- Job: carries one end of an end wheel's fixed axle on a competition robot's drive module. Each end wheel sits between two of these pieces.
- Datum: the floor under the robot's middle; x outward, z up.
- Axle: M10 bolt at z 68, nominally x 369. It must slide from x 368 to 375 to tighten a chain.
- Side rail: 6 mm plate, flat against this piece and ending at x 232. It has 5.5 mm holes at (148, 58), (145, 20) and (162, 20).
- M6 bolts pass at (165, 42.5) to the base frame, and at (212, 60), (217, 32), (290, 35) and (453, 70) to spacers between the module's walls.
- Load: the whole robot, 61 kg, on one wheel puts 440 N on the nearer piece.
- Room: at least 8 mm above the floor; nothing beyond x 482.
- Use: indoors, on carpet, with bumps from other robots.
- Needed: 8 a year, for left and right, front and rear.

This is a cantilever in the plane of a plate, so I cut it by laser from 6 mm 6061-T6. A flat piece can be turned over, and one shape then serves all eight places.

The highest stress is just past the rail's end, at x 240, where the arm is 42 mm deep. With the axle slid out to 375 the lever is 135 mm: 440 x 135 / (6 x 42² / 6) = 34 MPa, against a yield of about 276.

The axle gets a slot 10.2 mm wide with 7 mm of travel. Above it 12 mm of plate remains. The lower edge rises toward the tip and stays at least 10 mm off the floor.

The three rail screws go into M5 threads in the arm itself, drilled and tapped after cutting. They run right through, so they work from either face. The M6 bolts have 6.6 mm clearance holes. A 38 x 22 mm window lies between the bolt groups.

The part in CadQuery (millimetres):

```python
"""Wheel arm, drawn flat: x is the brief's x, y is its z (height above the floor), and the plate's thickness runs along z."""

import math
import cadquery as cq

M6_HOLE = 6.6
AXLE_HOLE = 10.2
BASE_Z = 42.5
FRAME_BOLT_X = (85, 165)
PLATE_T = 6
WHEEL_D = 136
WHEELBASE = 369
AXLE_Z = WHEEL_D / 2
RAIL_LOW = 10
GUIDE_SPACER = (212, 60)
HEEL_SPACER = (217, 32)
ARM_SPACER = (290, 35)
TIP_SPACER = (453, 70)
ARM_SCREWS = [(148, 58), (145, 20), (162, 20)]
WINDOW, WINDOW_SIZE = (188, 43), (38, 22)
AXLE_SLIDE = (-1, 6)


def outline(corners):
    """A closed outline through corners (x, y, radius)."""
    ends = []
    for k, (x, y, r) in enumerate(corners):
        here = cq.Vector(x, y)
        back, on = ((cq.Vector(*corners[j % len(corners)][:2]) - here).normalized() for j in (k - 1, k + 1))
        half = back.getAngle(on) / 2
        run = r / math.tan(half)
        ends.append((here + back * run, here + (back + on).normalized() * (r / math.sin(half) - r), here + on * run))
    start = ends[-1][2]
    sketch = cq.Workplane("XY").moveTo(start.x, start.y)
    for a, b, c in ends:
        sketch = sketch.lineTo(a.x, a.y).threePointArc((b.x, b.y), (c.x, c.y))
    return sketch.close()


tip, top = TIP_SPACER[0] + 15, TIP_SPACER[1] + 15
arm = (
    outline([(134, RAIL_LOW, 6), (235, RAIL_LOW, 60), (322, 17, 60), (400, 45, 60), (tip, 57, 14), (tip, top, 14),
             (362, top, 25), (312, 52, 25), (236, 52, 8), (221, 72, 10), (134, 72, 6)])
    .pushPoints([(WHEELBASE + sum(AXLE_SLIDE) / 2, AXLE_Z)])
    .slot2D(AXLE_SLIDE[1] - AXLE_SLIDE[0] + AXLE_HOLE, AXLE_HOLE)
    .pushPoints([GUIDE_SPACER, HEEL_SPACER, ARM_SPACER, TIP_SPACER, (FRAME_BOLT_X[1], BASE_Z)])
    .circle(M6_HOLE / 2)
    .pushPoints(ARM_SCREWS)
    .circle(5 / 2)
    .pushPoints([WINDOW])
    .slot2D(*WINDOW_SIZE, angle=90)
    .extrude(PLATE_T)
)

result = arm
```
